- Case of a two-stage gear reducer; holds oil and bearings.
- Datum: front studs x = 0, foundation z = 0; main axis at z = 225, second axis 58 mm aside and 100.5 mm lower.
- M20 studs: x = 0 and 310, 125 mm each side.
- Front cover: joint x = 8, spigot 244, M12 on a 274 circle from -84° to 216° by 50°, 8 mm dowel at 91° (second axis at 240°).
- Motor adapter: joint x = 313, spigot 230, six M12 on a 264 circle from 30°.
- Rear bearings: outer rings 110 x 19 (main) and 80 x 16 (second), backs at x = 153.
- Gears: 182 diameter on the main axis, x = 35 to 111; 152 on the second, x = 166 to 214, fitted from behind.
- Loads: 10 kN down at x = -100; 1.8 kN motor weight at x = 749.
- Oil to z = 120; filling, level, drain, lifting of 150 kg.
- Nameplate: 54 long x 74 across, on top at x = 51; two 3 mm rivets at x = 72, 30 mm each side.
- 600 a year.

The case has to hold two bearings in its middle and still open at both ends. I cast it in sand in grey iron, in one piece, with walls about 11 mm thick and a 14 mm bearing wall inside. Bosses thicken that wall to 27 mm at the seats, and 21 mm of iron remains between the two rings.

Both seats are bored from the front together with the cover's spigot bore. They are 0.06 mm under the rings' size, so the rings stay put. Three windows let oil and air through the wall, and the lowest reaches almost to the floor.

The second axis lies just outside the 230 mm rear opening, so a 36 mm notch there lets a ram or puller work in line with the shaft. The feet are solid under their nuts. The soles and joint faces carry stock for milling, and the ports have spot faces for flat sealing rings.

CAD program (CadQuery, mm):

```python
"""Housing."""

import math
import cadquery as cq

HEIGHT = 225
CENTRES, LAY_ANGLE = 116, 240  # place of the intermediate shaft, from +y toward +z
STOCK, DRAFT, WALL = 3, 1.2, 11  # castings: machining stock, draft and wall
EDGE, CAST_EDGE = 0.4, 1  # chamfers that break the edges which a hand meets: cut, and cast beside a cut face
FOOT_X, FOOT_Y, FOOT_HOLE, FOOT_H, TOE, TOE_R = 310, 250, 22, 45, 27, 9  # M20 foundation studs
FOOT_GAP, CHANNEL_W, CHANNEL_H, CHANNEL_L, BELLY = 170, 52, 30, 11, 5  # the channel in each toe ends before the stud's hole
JOINT, HOOD_X, APRON_X, BUTTRESS_X, BAND_X, PARTING, BACK_X, REAR = 8, 13, 21, 33, 177, 185, 287, 313
BODY = [(173, -6), (162, 284), (101, 382), (0, 394)]  # half section at the parting: base, shoulder, corner, crown
HOOD = [(112, 118), (159, 187), (157, 282), (101, 378), (0, 390)]
HOOD_DRAFT, LEDGE, COLLAR_D = 2, [(148, 241), (52, 191)], 300
FLOOR, ROOM_X = 21, 44  # oil room
WEB_X, WEB, BOSS_X = 146, 14, 133  # inner bearing wall
RAM_D = 36  # a notch in the rear opening lets a ram or puller in on the intermediate axis
WINDOWS = [((70, -168), 70), ((-88, 75), 50), ((88, 75), 50)]  # oil and air pass the wall: place from the axis, diameter
EYE_X = 155
EYE_SEAT = 387.5
EYE_D = 16
EYE_L = 27
VENT_X, VENT_SEAT, VENT_D, VENT_SPOT = 249, 390, 14, 24  # M14x1.5
LEVEL_X, LEVEL_Z, LEVEL_SEAT, PLUG_D, PLUG_SPOT = 104, 128, 160.5, 18, 28  # M18x1.5
DRAIN_Z, DRAIN_SEAT = 29, 290
PLUG_L = 12
PORT_L = 20
SPOT_L = 10
PLATE_X = 51
PLATE_Z = 383.5
PLATE_L = 54
PLATE_W = 74
RIVETS = [(21, -30), (21, 30)]
RIVET_D = 3
RIVET_L = 5
COVER_D, LOBE, LOBE_R = 300, (52, -91), 66
BOLT_D = 12
BOLT_CORE = 10.2
BOLT_TAP = 23
BOLT_DRILL = 29
COVER_CIRCLE = 274
TOP_BOLT = 66
BOLT_STEP = 50
COVER_ANGLES = [TOP_BOLT + k * BOLT_STEP for k in range(-3, 4)]  # the wide gap is at the intermediate bearing
COVER_SPIGOT = 244
DOWEL_D, DOWEL_L, DOWEL_OUT, DOWEL_ANGLE = 8, 24, 9, TOP_BOLT + BOLT_STEP / 2
ADAPTER_CIRCLE, ADAPTER_BOLTS, ADAPTER_SPIGOT = 264, 6, 230
OUT_FRONT, OUT_REAR = (70, 125, 26.25, 24, 21, 12.9, 20, 16), (60, 110, 23.75, 22, 19, 11.8, 19, 15)  # 30214, 30212
LAY_FRONT, LAY_REAR = (35, 72, 18.25, 17, 15, 8.7, 17, 14), (40, 80, 19.75, 18, 16, 9.4, 17, 14)  # 30207, 30208
CUP_FIT = 0.06  # the rear outer rings are pressed in; the front ones slide against their shims
OUT_SEATS, LAY_SEATS = (OUT_FRONT[1], OUT_REAR[1] - CUP_FIT), (LAY_FRONT[1], LAY_REAR[1] - CUP_FIT)
OUT_SHOULDERS = (112, 98)
LAY_SHOULDERS = (63, 71)
WALL_CUP = 153


def polar(d, angle):
    return d / 2 * math.cos(math.radians(angle)), d / 2 * math.sin(math.radians(angle))


def across(x, at=(0, 0)):
    """The plane square to the shafts at x, about the main axis or a point beside it."""
    return cq.Plane((x, at[0], HEIGHT + at[1]), (0, 1, 0), (1, 0, 0))


LAY, DOWEL = polar(2 * CENTRES, LAY_ANGLE), polar(COVER_CIRCLE, DOWEL_ANGLE)
COVER_HOLES = [polar(COVER_CIRCLE, a) for a in COVER_ANGLES]
ADAPTER_HOLES = [polar(ADAPTER_CIRCLE, (k + 0.5) * 360 / ADAPTER_BOLTS) for k in range(ADAPTER_BOLTS)]
FOOT_HOLES = [(x, side * FOOT_Y / 2) for x in (0, FOOT_X) for side in (-1, 1)]
PLATE_RUN, PLATE_RISE = math.cos(math.radians(HOOD_DRAFT)), math.sin(math.radians(HOOD_DRAFT))
PLATE_SEAT = cq.Plane((PLATE_X, 0, PLATE_Z), (PLATE_RUN, 0, PLATE_RISE), (-PLATE_RISE, 0, PLATE_RUN))
EYE_PORT = cq.Plane((EYE_X, 0, EYE_SEAT), (1, 0, 0), (0, 0, 1))
VENT_PORT = cq.Plane((VENT_X, 0, VENT_SEAT), (1, 0, 0), (0, 0, 1))
LEVEL_PORT = cq.Plane((LEVEL_X, -LEVEL_SEAT, LEVEL_Z), (1, 0, 0), (0, -1, 0))
DRAIN_PORT = cq.Plane((DRAIN_SEAT, 0, DRAIN_Z), (0, 0, -1), (1, 0, 0))


def rounded(points):
    """A face from corners (u, v) or (u, v, radius)."""
    face = cq.Face.makeFromWires(cq.Wire.makePolygon([cq.Vector(*p[:2]) for p in points], close=True))
    for p in points:
        if len(p) > 2:
            corner = min(face.Vertices(), key=lambda v: math.dist((v.X, v.Y), p[:2]))
            face = face.fillet2D(p[2], [corner])
    return face


def placed(face, plane):
    """A workplane that holds a face, ready to extrude or revolve."""
    return cq.Workplane(plane).newObject([face.moved(cq.Location(plane))])


def bar(plane, d, length):
    """A cylinder that stands on a plane, or hangs from it if the length is negative."""
    return cq.Workplane(plane).circle(d / 2).extrude(length)


def turned(profile):
    """A body of revolution about z from corners (diameter, z) or (diameter, z, radius)."""
    face = rounded([(d / 2, *rest) for d, *rest in profile])
    return placed(face, cq.Plane.named("XZ")).revolve(360, (0, 0, 0), (0, 1, 0)).val()


def drilled(d, depth, thread=None, tapped=0):
    """A blind hole down from z = 0 with its drill point, and a plain thread in its mouth."""
    mouth = [(thread, 0), (thread, -tapped), (d, -tapped)] if thread else [(d, 0)]
    return turned([(0, 0), *mouth, (d, -depth), (0, -depth - d / 2 * math.tan(math.radians(20)))])


def countersink(d, size=EDGE):
    """Breaks the mouth of a hole that goes down from z = 0."""
    return turned([(0, 0), (d + 2 * size, 0), (0, -d / 2 - size)])


def shrunk(half, inset):
    """A half section with its base, sides and crown moved inward."""
    *side, crown = half
    width, height = side[-1][0], crown[1] - side[-1][1]
    radius = (width**2 + height**2) / (2 * height)
    centre = crown[1] - radius
    path = [(0, side[0][1]), *side]
    walls = []  # inward normal (u, v) and distance from the origin
    for (y0, z0), (y1, z1) in zip(path, path[1:]):
        length = math.hypot(y1 - y0, z1 - z0)
        u, v = (z0 - z1) / length, (y1 - y0) / length
        walls.append((u, v, u * y0 + v * z0 + inset))
    corners = []
    for (u, v, d), (p, q, e) in zip(walls, walls[1:]):
        det = u * q - v * p
        corners.append(((d * q - e * v) / det, (u * e - p * d) / det))
    u, v, d = walls[-1]  # the last side meets the crown's arc
    gap = d - v * centre
    rise = math.sqrt((radius - inset) ** 2 - gap**2)
    corners.append((u * gap + v * rise, centre + v * gap - u * rise))
    return [*corners, (0, crown[1] - inset)]


def section(half, inset=0):
    """A crowned cross section of the housing, from its right half."""
    *side, crown = shrunk(half, inset) if inset else half
    corners = [cq.Vector(-y, z) for y, z in side[::-1]] + [cq.Vector(y, z) for y, z in side]
    edges = [cq.Edge.makeLine(a, b) for a, b in zip(corners, corners[1:])]
    edges.append(cq.Edge.makeThreePointArc(corners[-1], cq.Vector(*crown), corners[0]))
    face = cq.Face.makeFromWires(cq.Wire.assembleEdges(edges))
    return face.fillet2D(16, [v for v in face.Vertices() if v.Y > LEVEL_Z])


def oblong(width, low, high, radius):
    return rounded([(-width / 2, low, radius), (width / 2, low, radius), (width / 2, high, radius), (-width / 2, high, radius)])


def cover_outline():
    """A circle, drawn out at both lower corners to take the intermediate bearing."""
    tangent = math.degrees(math.atan2(LOBE[1], LOBE[0]) + math.acos((COVER_D / 2 - LOBE_R) / math.hypot(*LOBE)))
    on_circle = polar(COVER_D, tangent)
    on_lobe, mid_lobe = [(LOBE[0] + u, LOBE[1] + v) for u, v in (polar(2 * LOBE_R, a) for a in (tangent, (tangent - 90) / 2))]
    low = LOBE[1] - LOBE_R
    outline = (
        cq.Workplane("XY")
        .moveTo(-LOBE[0], low)
        .lineTo(LOBE[0], low)
        .threePointArc(mid_lobe, on_lobe)
        .lineTo(*on_circle)
        .threePointArc((0, COVER_D / 2), (-on_circle[0], on_circle[1]))
        .lineTo(-on_lobe[0], on_lobe[1])
        .threePointArc((-mid_lobe[0], mid_lobe[1]), (-LOBE[0], low))
        .close()
    )
    return cq.Face.makeFromWires(outline.val())


def drawn(face, start, end, draft=DRAFT, y=0, z=0):
    """A symmetric section drawn along x from start to end, narrowing by the draft."""
    way, length = math.copysign(1, end - start), abs(end - start)
    place = cq.Location(cq.Plane((start, y, z), (0, way, 0), (way, 0, 0)))
    root = face.outerWire()
    tip = root.offset2D(-length * math.tan(math.radians(draft)), "intersection")[0]
    return cq.Workplane(obj=cq.Solid.makeLoft([root.moved(place), tip.moved(place * cq.Location((0, 0, length)))]))


def side_view(points):
    """A body right across the housing, from its outline in x and z."""
    return placed(rounded(points), cq.Plane.named("XZ", (0, COLLAR_D, 0))).extrude(2 * COLLAR_D)


def underneath(z):
    """All that lies below z."""
    return cq.Workplane("XY", origin=(FOOT_X / 2, 0, z)).rect(2 * FOOT_X, 2 * FOOT_X).extrude(-50)


def housing_outside():
    """The casting's outside, with stock on the soles and both joint faces. It parts square to the shafts."""
    front, back, low = -TOE, FOOT_X + TOE, -20
    middle = section(BODY).cut(oblong(FOOT_GAP - 14, low, BELLY, 3)).Faces()[0]
    hood = drawn(section(HOOD), PARTING, HOOD_X, HOOD_DRAFT)
    channel = rounded([(-CHANNEL_W / 2 - 5, low), (CHANNEL_W / 2 + 5, low), (CHANNEL_W / 2 - 2, CHANNEL_H, 4), (2 - CHANNEL_W / 2, CHANNEL_H, 4)])
    body = drawn(middle, PARTING, front - 1).union(drawn(middle, PARTING, back + 1))
    # feet, buttress, ledge and band
    profile = side_view([(front, low), (back, low), (back, FOOT_H - 0.7), (BACK_X, FOOT_H + 0.5, 4), (BACK_X, 2 * HEIGHT), (BAND_X, 2 * HEIGHT),
                         (BAND_X, LEDGE[0][1] + 2, 4), (*LEDGE[0], 15), (*LEDGE[1], 15), (BUTTRESS_X, LEDGE[1][1] - 2, 6),
                         (BUTTRESS_X, FOOT_H + 0.7, 4), (front, FOOT_H - 0.7)])
    seams = cq.Compound.makeCompound(body.edges().vals() + profile.edges().vals())
    body = body.intersect(profile)

    def shoulder(edge):
        """Whether an edge lies where the profile cuts the drafted sides, above the feet."""
        middle = edge.positionAt(0.5)
        return middle.z > FOOT_H + 5 and seams.distance(cq.Vertex.makeVertex(*middle.toTuple())) > 0.01

    def at_toe(edge):
        return round(edge.Center().x) in (front, back)

    for start, end in ((front - 1, APRON_X), (back + 1, DRAIN_SEAT + 5)):  # gap between the feet
        body = body.cut(drawn(oblong(FOOT_GAP, low, 2 * FOOT_H, 2), start, end))
    body = body.edges().filter(lambda e: at_toe(e) and FOOT_H / 3 < e.Center().z < FOOT_H / 2).fillet(TOE_R)
    body = body.edges().filter(lambda e: shoulder(e) or at_toe(e) and e.Center().z > FOOT_H - 1).fillet(4)
    for start, way in ((front - 1, 1), (back + 1, -1)):  # channels in the toes
        for y in (-FOOT_Y / 2 - 2, FOOT_Y / 2 + 2):
            body = body.cut(drawn(channel, start, start + way * (CHANNEL_L + 1), 3, y))
    apron = drawn(oblong(FOOT_GAP - 6, BELLY + 5, 3 * FOOT_H, 6), BUTTRESS_X + 2, APRON_X - 1, 3)
    body = body.union(apron.faces("<X").edges().fillet(4))
    body = body.union(hood.faces("<X").edges().fillet(6))
    body = body.union(drawn(cover_outline(), BUTTRESS_X + 2, JOINT - STOCK, z=HEIGHT))
    # collar under the adapter
    collar = turned([(0, BACK_X - 1), (COLLAR_D + 10, BACK_X - 1), (COLLAR_D + 1.4, BACK_X + 3, 5), (COLLAR_D, REAR - CAST_EDGE),
                     (COLLAR_D - 2 * (CAST_EDGE + STOCK), REAR + STOCK), (0, REAR + STOCK)])
    body = body.union(collar.moved(cq.Location(across(0))))
    body = body.cut(underneath(-CAST_EDGE))
    for in_channel in (True, False):  # a chamfer round both soles, half of it in their stock
        rim = body.faces("<Z").edges().filter(lambda e: (abs(abs(e.Center().y) - FOOT_Y / 2) < TOE_R) == in_channel)
        body = rim.chamfer(2 * CAST_EDGE)
    return body


def housing_core():
    """The oil room on both sides of the bearing wall, and its two openings"""
    back, top, boss = BACK_X - WALL, 2 * HEIGHT, OUT_REAR[1] / 2 + 16
    room = section(BODY, WALL)
    core = drawn(room, PARTING, ROOM_X - 1).union(drawn(room, PARTING, back + 1))
    core = core.intersect(side_view([(ROOM_X, FLOOR), (back, FLOOR), (back, top), (PARTING + 3, top), (PARTING + 3, LEDGE[0][1] - WALL),
                                     (LEDGE[0][0] + 4, LEDGE[0][1] - WALL), (ROOM_X, LEDGE[1][1] - 2 * WALL)]))
    core = core.union(drawn(section(HOOD, WALL), PARTING + 4, ROOM_X, HOOD_DRAFT))
    # the bearing wall and its bosses
    core = core.cut(bar(across(WEB_X), 2 * top, WEB))
    ends = sorted(core.faces("|X").vals(), key=lambda f: f.Area())[-4:]
    core = core.newObject(ends).edges().fillet(4)
    bosses = bar(across(WEB_X), 2 * boss, BOSS_X - WEB_X).union(bar(across(WEB_X, LAY), LAY_REAR[1] + 32, BOSS_X - WEB_X))

    def between_bosses(edge):
        place = edge.Center()
        return place.z < HEIGHT - 1 and abs(math.hypot(place.y, place.z - HEIGHT) - boss) < 1

    core = core.cut(bosses.edges("|X").filter(between_bosses).fillet(20))
    core = core.edges(cq.selectors.BoxSelector((WEB_X - 1, -120, 60), (WEB_X + 1, 80, 300))).fillet(3)  # roots of the bosses
    for at, d in (((0, 0), OUT_SHOULDERS[1] - 2 * STOCK), (LAY, LAY_SHOULDERS[1] - 2 * STOCK), *WINDOWS):
        core = core.union(bar(across(WEB_X - 1.5 * WEB, at), d, 3 * WEB))
    for port, radius, depth in ((EYE_PORT, EYE_D + 2, EYE_L + 22), (LEVEL_PORT, PLUG_D + 2, PLUG_L + 4), (VENT_PORT, VENT_D + 2, PLUG_L + 4)):  # bosses
        core = core.cut(bar(port, 2 * radius, -depth))
    for start, end, d in ((ROOM_X + 1, JOINT - STOCK, COVER_SPIGOT), (back - 1, REAR + STOCK, ADAPTER_SPIGOT)):
        core = core.union(bar(across(start), d - 2 * STOCK, end - start))
    return core.union(bar(across(back - 1, LAY), RAM_D, REAR + STOCK - back + 1))


FRONT_BORES = [((0, 0), COVER_SPIGOT, ROOM_X + 1), (LAY, LAY_REAR[1] + 1, ROOM_X + 1),  # place, diameter, end; the ways in
               ((0, 0), OUT_REAR[1] + 0.2, BOSS_X + 3), (LAY, LAY_REAR[1] + 0.2, BOSS_X + 3),  # pilots that start the outer rings square
               ((0, 0), OUT_SEATS[1], WALL_CUP), (LAY, LAY_SEATS[1], WALL_CUP),  # seats in the bearing wall
               ((0, 0), OUT_SHOULDERS[1], WEB_X + WEB + 1), (LAY, LAY_SHOULDERS[1], WEB_X + WEB + 1)]
PLATE_FLAT = [(-PLATE_L / 2 - 1, 0), (PLATE_L / 2 + 1, 0), (PLATE_L / 2 + 4, 3), (-PLATE_L / 2 - 4, 3)]  # section of the nameplate's flat, with chamfered ends

housing = housing_outside().cut(housing_core())
housing = housing.cut(underneath(0))  # soles
for x, length in ((JOINT, -2 * STOCK), (REAR, 2 * STOCK)):  # joint faces
    housing = housing.cut(bar(across(x), 2 * (HEIGHT - FOOT_H - 5), length))
for at, d, end in FRONT_BORES:
    housing = housing.cut(bar(across(JOINT, at), d, end - JOINT))
housing = housing.cut(bar(across(REAR), ADAPTER_SPIGOT, -(REAR - BACK_X + WALL + 1)))

bolt_hole = drilled(BOLT_CORE, BOLT_DRILL, BOLT_D, BOLT_TAP)
turn = cq.Location((0, 0, 0), (1, 0, 0), 180)
bolt_places = [cq.Location(across(JOINT, at)) * turn for at in COVER_HOLES] + [cq.Location(across(REAR, at)) for at in ADAPTER_HOLES]
housing = housing.cut(cq.Compound.makeCompound([bolt_hole.moved(place) for place in bolt_places]))
housing = housing.cut(bar(across(JOINT, DOWEL), DOWEL_D, DOWEL_L - DOWEL_OUT + 3))

for x, y in FOOT_HOLES:
    housing = housing.cut(bar(cq.Plane((x, y, 0), (1, 0, 0), (0, 0, 1)), FOOT_HOLE, FOOT_H + 2))
    housing = housing.cut(countersink(FOOT_HOLE).moved(cq.Location((x, y, 0), (1, 0, 0), 180)))
    # the upper mouth lies in the cast, drafted face
    housing = housing.cut(countersink(FOOT_HOLE, 2 * CAST_EDGE).moved(cq.Location((x, y, FOOT_H + CAST_EDGE))))

for port, d, spot in ((VENT_PORT, VENT_D, VENT_SPOT), (LEVEL_PORT, PLUG_D, PLUG_SPOT), (DRAIN_PORT, PLUG_D, PLUG_SPOT)):
    housing = housing.cut(bar(port, spot, SPOT_L)).cut(bar(port, d, -PORT_L))
for port in (LEVEL_PORT, DRAIN_PORT):  # one cone breaks the spot face's rim and the thread's mouth
    housing = housing.cut(countersink(PLUG_D, SPOT_L + EDGE).moved(cq.Location(port) * cq.Location((0, 0, SPOT_L))))
housing = housing.cut(bar(EYE_PORT, PLUG_SPOT, SPOT_L))
housing = housing.cut(drilled(EYE_D - 2, EYE_L + 10, EYE_D, EYE_L + 3).moved(cq.Location(EYE_PORT)))

plate_side = cq.Plane((PLATE_X, PLATE_W, PLATE_Z), (PLATE_RUN, 0, PLATE_RISE), (0, -1, 0))
housing = housing.cut(placed(rounded(PLATE_FLAT), plate_side).extrude(2 * PLATE_W))
housing = housing.cut(cq.Workplane(PLATE_SEAT).pushPoints(RIVETS).circle(RIVET_D / 2).extrude(-RIVET_L))

result = housing
```
